Seven power contacts at 7.62 mm pitch need an insulating body, 200,000 a year. In mm, x is from the row's middle, y back from the mouth, z up.

Board: top z 2.2, front edge y 9.8; M3 screws with 6 mm washers at x ±30.48, y 18.

Receptacle, tapered 0.5°: opening z 1.4 to 13.1, 57.4 wide, 55.8 above z 9.1; stop at y 8.6, 70 N. Its 6.5 posts at x ±27.9, z 9.1 reach y 12.6, flat inside at ±27.5, and arrive up to 1 mm off.

Each contact is two 0.5 plates at ±1.27, loaded from the rear, shoulders at y 13.9, pushed back by 5 N. Beams fill 3.5 by 6.6 about z 7.4; barbed tangs fill z 11.8 to 13.05 from y 11.8; bodies span z 2.6 to 13.1, to y 23; tails go below.

Lead-free reflow, V-0, 125 °C, air cooling.

Reflow and V-0 point to PPS with 40% glass, injection moulded. One slide forms the mouth, another the rear chambers; vents and screw slots draw vertically.

A wall from y 11.6 to 13.9 stops the plates' shoulders. Its 4.4 by 7 mm passages let the beams' crests through with 0.45 mm to spare at each side. Above them, seats 1.1 mm high let the barbs bite 0.15 mm. These have no draft, so the grip is even; deep faces elsewhere have 0.5°. Ribs outside the plates and a key between their lower edges leave 0.05 mm of play.

The step for the board would break through the mouth's floor, so a sill rises to z 3.3. It leaves 1.1 mm of plastic and stops the receptacle.

The posts get 6.8 mm pockets with 0.88 mm lead-ins. These catch a post up to 1.03 mm off; 0.7 mm lead-ins would catch it only up to 0.85 mm off, 0.15 mm short of the 1 mm needed. The body is 65 mm long: outside the pockets' rims its ends keep 0.3 mm of wall beside the nicks, where 64.6 mm would leave 0.1 mm. The screws fall beside the narrower rear block, on 5.6 mm thick slotted ears. Vents above and below, and chambers open behind, let air through.

CAD program (FreeCAD, mm):

```python
"""Housing."""

import math
import FreeCAD as App
import Part
from FreeCAD import Vector

POSITIONS, PITCH = 7, 7.62
LENGTH, DEPTH, HEIGHT = 65, 23.4, 14.5
WALL, DRAFT = 1.4, 0.5
SHROUD_DEPTH, BLOCK_LENGTH, BLOCK_FILLET = 14.2, 54.6, 0.4
BOARD_EDGE, SEAT = 9.8, 2.2  # the host board's edge and top face
EAR_TOP, EAR_CORNER = 7.8, 1
SCREW_SPAN, SCREW_Y, SCREW_SLOT = 8 * PITCH, 18, 3.4  # open slots, ISO 273 medium, for M3 screws on ISO 7092 washers
MOUTH_LENGTH, MOUTH_LEAD = 57.4, 0.3
MOUTH_DEPTH, SILL_Y, SILL_TOP = 11.6, 8.6, 3.3  # the receptacle's nose stops at the sill
GUIDE_X, GUIDE_Z, GUIDE_D, GUIDE_LEAD = 27.9, 9.1, 6.8, 0.88  # pockets for the receptacle's posts, which arrive up to 1 mm off
GUIDE_DEPTH, GUIDE_FLAT = 12.8, 27.2
NICK_HEIGHT, NICK_DEPTH = 1.4, 1
VENT_WIDTH, VENT_LENGTH, FRONT_VENT_Y, REAR_VENT_Y = 1.3, 5.2, 0.9, 11.2
NOTCH_WIDTH, NOTCH_Y = 2.2, 18.3
CHAMBER_Y, CHAMBER_WIDTH, INSIDE_R = 13.9, 6, 0.35
PASSAGE_WIDTH, PASSAGE_HEIGHT = 4.4, 7  # the beams go through the middle wall without touching it
WINDOW_TOP, LEDGE_TOP, LEDGE_GAP = 12.9, 11.8, 1.6  # each plate's tang is pressed in between a ledge and the window's top
RIB_HEIGHT, KEY_LENGTH = 1, 2.3  # a rib below the passage and one above it back each plate; a key parts the pair
PLATE_PLAY, LEAD = 0.05, 0.3  # on each side of a plate; its lead-in
STANDOFF, FOOT = 0.4, 2  # washing gap under the partitions
CORINGS = [(30.5, 4.8, 1.2, 7), (29.2, 13.9, 3.6, 2.4), (29.2, 21.5, 3.6, 1.2)]  # x, y, width, length
CORING_TOP = 4.6  # they thin the blocks under the guide pockets and the ears
SHEET = 0.5
GRID = 2.54  # 0.1 inch board grid: between the two plates, and from tail to tail
AXIS_Z = 7.4  # height of the middle beam
ROW = [(k - (POSITIONS - 1) / 2) * PITCH for k in range(POSITIONS)]
X_AXIS, Y_AXIS, Z_AXIS = Vector(1, 0, 0), Vector(0, 1, 0), Vector(0, 0, 1)


def tan(degrees):
    return math.tan(math.radians(degrees))


def across(width, y, length, low, high, draft=0):
    """A block centred on x = 0 that runs to the rear from y, between two heights, and narrows by the draft."""
    inset = length * tan(draft)
    return Part.makeWedge(
        -width / 2, y, low, low + inset, inset - width / 2,
        width / 2, y + length, high, high - inset, width / 2 - inset,
    )


def upright(x, y, z, width, length, height, draft_x=0, draft_y=0):
    """A block that stands on z, centred on (x, y), and narrows upwards by a draft along x and one along y."""
    u, v = width / 2, length / 2
    top_u, top_v = u - height * tan(draft_x), v - height * tan(draft_y)
    block = Part.makeWedge(-u, 0, -v, -top_v, -top_u, u, height, v, top_v, top_u)
    return block.rotated(Vector(), X_AXIS, 90).translated(Vector(x, y, z))


def rounded(x, y, z, width, length, height, radius, draft):
    """An upright block with round corners."""
    u, v = width / 2 - radius, length / 2 - radius
    corner = Part.makeCone(radius, radius - height * tan(draft), height, Vector(), Z_AXIS, 90)
    parts = [upright(x, y, z, 2 * u, length, height, 0, draft)]
    for corner_u, corner_v, turn in ((u, v, 0), (-u, v, 90), (-u, -v, 180), (u, -v, 270)):
        parts.append(
            corner.rotated(Vector(), Z_AXIS, turn).translated(Vector(x + corner_u, y + corner_v, z))
        )
    return upright(x, y, z, width, 2 * v, height, draft, 0).multiFuse(parts)


def mouth_room():
    """The mouth with its lead-in, and a guide pocket at each end."""
    sill = across(MOUTH_LENGTH, SILL_Y, MOUTH_DEPTH, 0, SILL_TOP)
    room = across(MOUTH_LENGTH, 0, MOUTH_DEPTH, WALL, GUIDE_Z, DRAFT)
    corners = [
        e for e in room.Edges
        if abs(e.CenterOfMass.x) > GUIDE_X and e.CenterOfMass.z < WALL + INSIDE_R
    ]
    room = room.makeFillet(INSIDE_R, corners)
    room = room.fuse(across(2 * GUIDE_X, 0, MOUTH_DEPTH, WALL, HEIGHT - WALL, DRAFT)).cut(sill)
    for width, top in ((MOUTH_LENGTH, GUIDE_Z), (2 * GUIDE_X, HEIGHT - WALL)):
        room = room.fuse(
            across(width + 2 * MOUTH_LEAD, 0, 2 * MOUTH_LEAD, WALL - MOUTH_LEAD, top + MOUTH_LEAD, 45)
        )
    # The half turn lays the cones along y, with their seams on the side that the flat removes
    bore, lead_in = [
        Part.makeCone(rim, rim - deep * tan(slope), deep)
        .rotated(Vector(), Vector(0, 1, 1), 180)
        .translated(Vector(GUIDE_X, 0, GUIDE_Z))
        for rim, deep, slope in (
            (GUIDE_D / 2, GUIDE_DEPTH, DRAFT),
            (GUIDE_D / 2 + GUIDE_LEAD, 2 * GUIDE_LEAD, 45),
        )
    ]
    flat = Part.makeBox(
        GUIDE_D, 2 * DEPTH, 2 * DEPTH, Vector(GUIDE_FLAT - GUIDE_D, -DEPTH, GUIDE_Z - DEPTH)
    ).rotated(Vector(GUIDE_FLAT, 0, GUIDE_Z), Z_AXIS, -DRAFT)
    nick = Part.makeBox(
        GUIDE_D / 2, NICK_DEPTH, NICK_HEIGHT,
        Vector(LENGTH / 2 - GUIDE_D / 2, 0, GUIDE_Z - NICK_HEIGHT / 2),
    )
    pocket = bore.fuse(lead_in).cut(flat).fuse(nick)
    return room.fuse(pocket).fuse(pocket.mirror(Vector(), X_AXIS))


def chamber_room():
    """One position: a ribbed chamber, open behind and below, and the window whose seats grip the plates without draft."""
    slot = SHEET + 2 * PLATE_PLAY
    low = AXIS_Z - PASSAGE_HEIGHT / 2
    length = DEPTH - CHAMBER_Y
    rib_x = (GRID + slot + CHAMBER_WIDTH) / 2
    ribs = [
        across(CHAMBER_WIDTH, CHAMBER_Y, length, z, z + RIB_HEIGHT, DRAFT).translated(Vector(x, 0, 0))
        for x in (-rib_x, rib_x)
        for z in (low - RIB_HEIGHT, low + PASSAGE_HEIGHT)
    ]
    room = across(CHAMBER_WIDTH, CHAMBER_Y, length, 0, HEIGHT - WALL, -DRAFT).cut(ribs)
    corners = [
        e for e in room.Edges
        if abs(e.CenterOfMass.x) > GRID
        and e.CenterOfMass.z > SILL_TOP
        and abs(e.CenterOfMass.y - (CHAMBER_Y + DEPTH) / 2) < 1
    ]
    room = room.makeFillet(INSIDE_R, corners)
    # Lead-in for the plates
    room = room.fuse(
        across(GRID + slot, DEPTH - LEAD, LEAD, low - RIB_HEIGHT, HEIGHT - WALL - LEAD, -45)
    )
    # Key between the plates' lower edges
    key = across(GRID - slot, CHAMBER_Y, KEY_LENGTH, low - RIB_HEIGHT, low)
    corners = [
        e for e in key.Edges
        if abs(e.CenterOfMass.x) > LEAD and e.CenterOfMass.y > CHAMBER_Y + 0.75 * KEY_LENGTH
    ]
    key = key.makeChamfer(2 * LEAD, corners)
    # Window: the tangs' seat, an air way between its ledges, and the beams' passage
    thickness = CHAMBER_Y - MOUTH_DEPTH
    window = across(PASSAGE_WIDTH, MOUTH_DEPTH, thickness, low, low + PASSAGE_HEIGHT)
    corners = [
        e for e in window.Edges if abs(e.CenterOfMass.y - (MOUTH_DEPTH + CHAMBER_Y) / 2) < 1
    ]
    window = window.makeFillet(INSIDE_R, corners)
    window = window.fuse(across(GRID + slot, MOUTH_DEPTH, thickness, LEDGE_TOP, WINDOW_TOP))
    window = window.fuse(across(LEDGE_GAP, MOUTH_DEPTH, thickness, AXIS_Z, WINDOW_TOP))
    return room.cut(key).fuse(window)


def underside_room():
    """The floor vents, the corings, and the washing gap."""
    parts = [
        upright(x, FRONT_VENT_Y + VENT_LENGTH / 2, 0, VENT_WIDTH, VENT_LENGTH, 2 * WALL, DRAFT, DRAFT)
        for x in ROW
    ]
    for x, y, width, length in CORINGS:
        for side in (-x, x):
            parts.append(rounded(side, y, 0, width, length, CORING_TOP, INSIDE_R, DRAFT))
    gap = across(2 * ROW[-1], CHAMBER_Y, DEPTH - FOOT - CHAMBER_Y, SEAT, SEAT + STANDOFF)
    return gap.multiFuse(parts)


top_x = LENGTH / 2 - HEIGHT * tan(DRAFT)
outline = Part.makePolygon([
    Vector(-LENGTH / 2, 0, 0),
    Vector(LENGTH / 2, 0, 0),
    Vector(top_x, 0, HEIGHT),
    Vector(-top_x, 0, HEIGHT),
    Vector(-LENGTH / 2, 0, 0),
])
housing = Part.Face(outline).extrude(Vector(0, DEPTH, 0))
ear_corners = [
    e for e in housing.Edges
    if abs(e.CenterOfMass.x) > top_x / 2 and e.CenterOfMass.y > DEPTH - EAR_CORNER
]
housing = housing.makeFillet(EAR_CORNER, ear_corners)
# Step for the board's edge
housing = housing.cut(across(LENGTH, BOARD_EDGE, DEPTH, 0, SEAT))
# Ears beside the rear block, each with an open screw slot
ear_x, ear_y = BLOCK_LENGTH / 2 + DEPTH / 2, SHROUD_DEPTH + DEPTH / 2
for x in (-ear_x, ear_x):
    housing = housing.cut(
        rounded(x, ear_y, EAR_TOP, DEPTH, DEPTH, HEIGHT - EAR_TOP, BLOCK_FILLET, -DRAFT)
    )
ear_height = EAR_TOP - SEAT
slot_end = Vector(SCREW_SPAN / 2, SCREW_Y, SEAT)
screw_slot = Part.makeCone(
    SCREW_SLOT / 2, SCREW_SLOT / 2 + ear_height * tan(DRAFT), ear_height, slot_end, Z_AXIS, 180
).rotated(slot_end, Z_AXIS, 90)
screw_slot = screw_slot.fuse(
    upright(
        SCREW_SPAN / 2 + SCREW_SLOT / 2, SCREW_Y, SEAT, SCREW_SLOT, SCREW_SLOT, ear_height, 0, -DRAFT
    )
)
housing = housing.cut(screw_slot).cut(screw_slot.mirror(Vector(), X_AXIS))
housing = housing.cut(mouth_room()).cut(underside_room())
chamber = chamber_room()
for x in ROW:
    housing = housing.cut(chamber.translated(Vector(x, 0, 0)))
# Two vents and a notch in the roof over each contact
roof = HEIGHT - WINDOW_TOP
narrowing = 2 * roof * tan(DRAFT)
openings = [
    upright(x, y + length / 2, WINDOW_TOP, width - narrowing, length - narrowing, roof, -DRAFT, -DRAFT)
    for x in ROW
    for y, length, width in (
        (FRONT_VENT_Y, VENT_LENGTH, VENT_WIDTH),
        (REAR_VENT_Y, VENT_LENGTH, VENT_WIDTH),
        (NOTCH_Y, DEPTH, NOTCH_WIDTH),
    )
]
housing = housing.cut(openings)

result = housing.removeSplitter()
Part.show(result)
```
